- Separates snack bags in a round tray from the leads and contacts along the tray's wall.
- Datum: centre of the tray's floor, upper face; "out" means toward the covered wall.
- The wall's inner radius is 184 mm at the floor and 185.5 mm at a height of 54 mm; the corner is rounded by 2 mm. The rim is 73 mm high.
- Two leads enter 30 mm up, 96 mm to each side. They come in as far as 151 mm out, then run to a floor hole 171 mm out on the centre line.
- In one of the three places there is a stop button instead. Its body reaches in to 156 mm and is up to 45 mm high.
- The floor has two holes for M3 screws from below, 66 mm to each side, 154 mm out.
- Up to 25 N of goods may lie on it.
- One part for all places; 3,000 a year.

The tray's wall already closes one side, so three faces are enough: a foot, an upright wall and a top. They are cut from one 1.9 mm sheet of DC01 steel with two bends and powder-coated white.

The upright wall's covered face stands 144 mm out, 7 mm clear of the leads and 12 mm clear of the stop button. The top is 54 mm above the floor, which clears the button and stays below the rim. At 208 mm the cover reaches past both lead entries.

The top's edge follows the tray's wall with a 2 mm gap. If all 25 N press on that edge, the sheet bends with 25 × 41 = 1,030 N·mm, or 8 MPa.

The foot points toward the tray's wall, so it takes no room from the goods, and its edge is trimmed clear of the rounded corner. Nuts pressed into two 4.2 mm holes take the screws, as nobody can reach inside once it is fitted.

The model, in build123d:

```python
"""Lead cover. Keeps the goods off the leads and off the stop button's contacts. Out is -y; z = 0 is the underside of the tray's floor, 4 below the brief's datum."""

from math import radians, tan
from build123d import *

SIDES = (1, -1)  # left and right, looking out from the tray's centre
THIN = 1.9
CLINCH = {3: (4.2, 6.3, 1.5), 4: (5.4, 7.9, 2)}  # self-clinching nuts: hole, body, height
TRAY_R = 190
TRAY_H = 77
TRAY_WALL = 4
TRAY_DRAFT = 1.5
TRAY_EDGE = 6
COVER_SCREWS = [(s * 66, -154) for s in SIDES]
COVER_Y = -142
COVER_H = 58
CUT = Mode.SUBTRACT


def slope(angle):
    return tan(radians(angle))


def turned(points, mode=Mode.ADD, rounds=()):
    """Revolves an outline of (radius, z) about Z; rounds lists (point, radius)."""
    with BuildSketch(Plane.XZ, mode=Mode.PRIVATE) as section:
        Polygon(*points, align=None)
        for point, r in rounds:
            fillet(section.vertices().sort_by_distance((*point, 0))[0], r)
    return revolve(section.sketch, axis=Axis.Z, mode=mode)


def ring(inner, outer, z0, z1, mode=Mode.ADD):
    return turned([(inner, z0), (outer, z0), (outer, z1), (inner, z1)], mode)


def drill(plane, points, d, depth, mode=CUT, taper=0):
    """Holes that go from the plane against its normal; with Mode.ADD, round bosses."""
    with BuildSketch(plane, mode=Mode.PRIVATE) as circles:
        with Locations(*points):
            Circle(d / 2)
    return extrude(circles.sketch, amount=-depth, taper=taper, mode=mode)


def prism(plane, points, depth, mode=Mode.ADD, corner=0, rounds=(), grow=0, taper=0):
    """An outline that goes from the plane against its normal; corner rounds all its corners, rounds lists (point, radius)."""
    with BuildSketch(plane, mode=Mode.PRIVATE) as outline:
        Polygon(*points, align=None)
        if corner:
            fillet(outline.vertices(), corner)
        for point, r in rounds:
            fillet(outline.vertices().sort_by_distance((*point, 0))[0], r)
        if grow:
            offset(amount=grow)
    return extrude(outline.sketch, amount=depth, dir=-plane.z_dir, taper=taper, mode=mode)


def level(z):
    return Plane.XY.offset(z)


def flank(x):
    """A plane across x, seen from the left side: y, z."""
    return Plane.YZ.offset(x)


def folded(plane, points, t, depth, mode=Mode.ADD):
    """A strip of sheet whose middle follows the points, bent to a radius of one thickness; it goes from the plane against its normal."""
    path = [Vector(*point) for point in points]
    ways = [(b - a).normalized() for a, b in zip(path, path[1:])]
    left, right, rounds = [], [], []
    for k, point in enumerate(path):
        before, after = ways[max(k - 1, 0)], ways[min(k, len(ways) - 1)]
        across = Vector(-(before + after).Y, (before + after).X) * (t / 2 / (1 + before.dot(after)))
        left.append(tuple(point + across)[:2])
        right.append(tuple(point - across)[:2])
        if turn := round(before.cross(after).Z, 6):
            rounds += [(left[-1], t if turn > 0 else 2 * t), (right[-1], 2 * t if turn > 0 else t)]
    return prism(plane, left + right[::-1], depth, mode, rounds=rounds)


def tray_r(z):
    return TRAY_R - (TRAY_H - z) * slope(TRAY_DRAFT)


with BuildPart() as p:
    y, low, high, half = COVER_Y - THIN / 2, TRAY_WALL + THIN / 2, COVER_H - THIN / 2, 104
    folded(flank(half), [(y - 20, low), (y, low), (y, high), (-TRAY_R, high)], THIN, 2 * half)
    ring(tray_r(COVER_H) - TRAY_WALL - 2, 250, COVER_H - THIN - 1, COVER_H + 1, CUT)
    ring(tray_r(0) - TRAY_EDGE - 1, 250, 0, TRAY_WALL + THIN + 1, CUT)
    drill(level(TRAY_WALL + THIN), COVER_SCREWS, CLINCH[3][0], THIN)

result = p.part
```
